Inside each outer wing a sheet spar has to pass its load to a carbon joiner tube that lies behind it. Design the link between them at the tube's outer end.

Take the tube's axis as datum. The tube is 30 mm in diameter. The spar's rear face is 36 mm ahead; the spar is 3 mm thick, runs aft toward the wing tip at 6.4° to the span, and has a slot there 3.9 mm wide and 16.3 mm high, centred 2.3 mm below the axis. At the tube, the skins' inside faces are 18 mm above and 21 mm below. A 6 mm plywood rib stands against the link's outboard side and can be bonded to it. Rib and skins take the twist.

At 3.8 g the spar pushes the link upward with 930 N. 120 a year.

The load is a vertical push in one plane, so a flat plate is enough. I laser-cut it from 3.04 mm 7075 and bond it to the rib, which keeps it upright.

A 30.3 mm hole takes the tube with a glue line. There is little height for it: about 2.7 mm of metal is left above the hole and 5.5 mm below. The spar pushes the link upward, so the thicker lower part bears on the tube, with 930 N over 30 × 3.04 mm, or 10 MPa.

The front edge is cut square, so it butts against the swept spar at its outboard corner, and glue fills the 0.3 mm left at the inboard one. A tenon 16 mm high passes through the spar's slot. Its 49 mm² carry the 930 N at 19 MPa of shear. The tenon is 6 mm long and stands about 3 mm out in front. Top and bottom follow the skins, and the plate ends 26 mm behind the axis.

The model, in OpenSCAD:

```openscad
// Joiner yoke, drawn lying flat: X points forward and Y up, and the joiner tube's axis is at X 10, Y 14.3.

$fn = 96;

BOND = 0.15;
PLATE = 3.04;
SKIN = 1;
EDGE_HALF = 1.6;
SEAM = [745, 153, -203];
TIP = [1915, -5, -245];
SPAR_AT = [10, 14.3];
JOINER = [30, 26, 500];
JOINER_RIB = 985;
MAIN_WEB = [[751, 74], [1903, -56]];
TENON = [8.4, 24, 12];
YOKE_REAR = -16;
YOKE_TENON = [6, 16, 3.9];

// Four-digit NACA section
thickness = 0.12;
camber = 0.04;
steps = 48;

nose = lookup(JOINER_RIB, [[SEAM[0], SEAM[1]], [TIP[0], TIP[1]]]);
tail = lookup(JOINER_RIB, [[SEAM[0], SEAM[2]], [TIP[0], TIP[2]]]);
chord = nose - tail;
inset = SKIN + BOND;
front = lookup(JOINER_RIB, MAIN_WEB) - PLATE / 2 - 0.02;

function outside(s, up) =
    let (
        u = s * s,
        half = 5 * thickness * (0.2969 * s - 0.126 * u - 0.3516 * pow(u, 2)
                                + 0.2843 * pow(u, 3) - 0.1036 * pow(u, 4)),
        mean = camber * (u < 0.4 ? (0.8 * u - u * u) / 0.16
                                 : (0.2 + 0.8 * u - u * u) / 0.36)
    )
    [nose - chord * (0.99 * u + 0.01 * s),
     chord * (mean + up * half) + up * EDGE_HALF * u];

// A point on the upper (up = 1) or lower skin, from the nose (s = 0) to the trailing edge (s = 1).
function point(s, up) =
    let (
        p = outside(s, up),
        d = outside(s + 1e-5, up) - p,
        way = d / norm(d)
    )
    p + [-way[1], way[0]] * up * inset;

// The s of point() that lies at x.
function share(x) =
    (sqrt(0.0001 + 3.96 * max(nose - x, 0) / chord) - 0.01) / 1.98;

function height(x, up) =
    let (s = share(x))
    lookup(x, [for (d = [0.02, 0, -0.02]) point(s + d, up)]);

// The skin's line from x = front to x = back.
function curve(up, front, back) =
    let (a = share(front), b = share(back))
    [
        [front, height(front, up)],
        for (k = [1 : steps - 1]) point(a + (b - a) * k / steps, up),
        [back, height(back, up)]
    ];

module outline(front, back) {
    top = curve(1, front, back);
    bottom = curve(-1, front, back);
    polygon(concat(top, [for (k = [steps : -1 : 0]) bottom[k]]));
}

module yoke() {
    root = 1;  // the tenon's overlap with the rib
    linear_extrude(height = PLATE)
        difference() {
            union() {
                outline(front, YOKE_REAR);
                translate([front - root, TENON[2] - YOKE_TENON[1] / 2])
                    square([YOKE_TENON[0] + root, YOKE_TENON[1]]);
            }
            translate(SPAR_AT)
                circle(d = JOINER[0] + 2 * BOND);
        }
}

yoke();
```
